A servo motor's holding brake grips a friction disc, and this hub ties the disc to the shaft. Measure from the shaft's shoulder, rearward.

The seat behind the 16 mm shoulder is 11.97 mm in diameter. A 4 × 4 × 8 mm key, centred 4.5 mm along it, stands up to 7.5 mm from the axis. The disc slides freely on the hub. Its internal spline has 21 straight-flanked teeth on a 21 mm pitch circle, 1.2 mm high, flanks at 30°, and runs from 4.1 to 10.4 mm; the first 1.2 mm is a lead-in cone. At 10.6 mm stands a steel plate with a 13.5 mm bore, which the hub must never touch. Keep 1 mm away from it.

The disc is pushed on blind, from the rear, while someone turns the shaft. Torque reverses and may reach 3.8 N m. Output is 30,000 a year.

Spline, bore and keyway all run straight through, which suits pressing and sintering: the die forms every tooth and nothing is cut but the bore's finish and chamfer.

The hub is 9 mm long. It ends 1.6 mm short of the steel plate and still meets the disc over about 3 mm of full spline. There 3.8 N m makes 3,800 / 10.5 = 362 N, shared by 21 teeth.

The 12 H7 bore is bonded to its seat, and the key carries the torque. Even on the key's 4 mm of straight flank alone, 633 N / (1.5 × 4) is about 106 MPa. The keyway reaches 7.8 mm from the axis, clear of the key's top, and leaves 2.0 mm of metal under the teeth.

For the blind assembly the rear ends of the teeth have a 0.8 mm chamfer. It stops 0.2 mm below the tips, so that the punch has no knife edge there.

The model, in build123d:

```python
"""Brake hub."""

import math
from build123d import *

LEAD_IN = 0.3
BOND = 0.05  # glue line
HUB_SEAT_D = 12
KEY_B = 4
KEY_HUB = 1.8
SPLINE_TEETH = 21
SPLINE_D = 21
SPLINE_DEPTH = 1.2
SPLINE_ANGLE = 30
HUB_L = 9
HUB_LEAD_IN = 0.8
HUB_LAND = 0.2


def slope(angle):
    return math.tan(math.radians(angle))


def repeated(corners, angles):
    """Corners (x, y, radius), turned about the origin to each of the angles."""
    return [(*tuple(Vector(x, y).rotate(Axis.Z, angle))[:2], r) for angle in angles for x, y, r in corners]


def outline(corners, plane=Plane.XY):
    """A polygon through corners (x, y, radius)."""
    with BuildSketch(plane) as sketch:
        with BuildLine():
            FilletPolyline(*[(x, y) for x, y, _ in corners], radius=[r for *_, r in corners], close=True)
        make_face()
    return sketch.sketch


def half_section(*points):
    """The half section of a round piece, through points (radius, z)."""
    with BuildSketch(Plane.XZ) as sketch:
        with BuildLine():
            Polyline(*points, close=True)
        make_face()
    return sketch.sketch


def spline_corners(play=0):
    """The hub's straight-flanked spline, grown by play."""
    half = math.pi * SPLINE_D / SPLINE_TEETH / 4 + play
    tip, root = SPLINE_DEPTH / 2 + play, -SPLINE_DEPTH / 2 + play
    flank = [(SPLINE_D / 2 + rise, half - rise * slope(SPLINE_ANGLE)) for rise in (root, tip)]
    tooth = [(x, -y, 0) for x, y in flank] + [(x, y, 0) for x, y in reversed(flank)]
    return repeated(tooth, [90 + 360 * k / SPLINE_TEETH for k in range(SPLINE_TEETH)])


def hub_bore(diameter):
    with BuildSketch() as sketch:
        Circle(diameter / 2)
        Rectangle(KEY_B + BOND, HUB_SEAT_D / 2 + KEY_HUB, align=(Align.CENTER, Align.MIN))
    return sketch.sketch


def hub_lead_in():
    """The half section of the chamfer on the ends of the hub's teeth."""
    tip, foot = (SPLINE_D + SPLINE_DEPTH) / 2 - HUB_LAND, HUB_L - HUB_LEAD_IN
    return half_section((tip - HUB_LEAD_IN, HUB_L), (tip, foot), (SPLINE_D, foot), (SPLINE_D, HUB_L))


bore = HUB_SEAT_D / 2
with BuildPart() as hub:
    extrude(outline(spline_corners()), amount=HUB_L)
    extrude(hub_bore(HUB_SEAT_D), amount=HUB_L, mode=Mode.SUBTRACT)
    revolve(half_section((0, 0), (bore + LEAD_IN, 0), (bore, LEAD_IN), (0, LEAD_IN)), mode=Mode.SUBTRACT)
    revolve(hub_lead_in(), mode=Mode.SUBTRACT)

result = hub.part
```
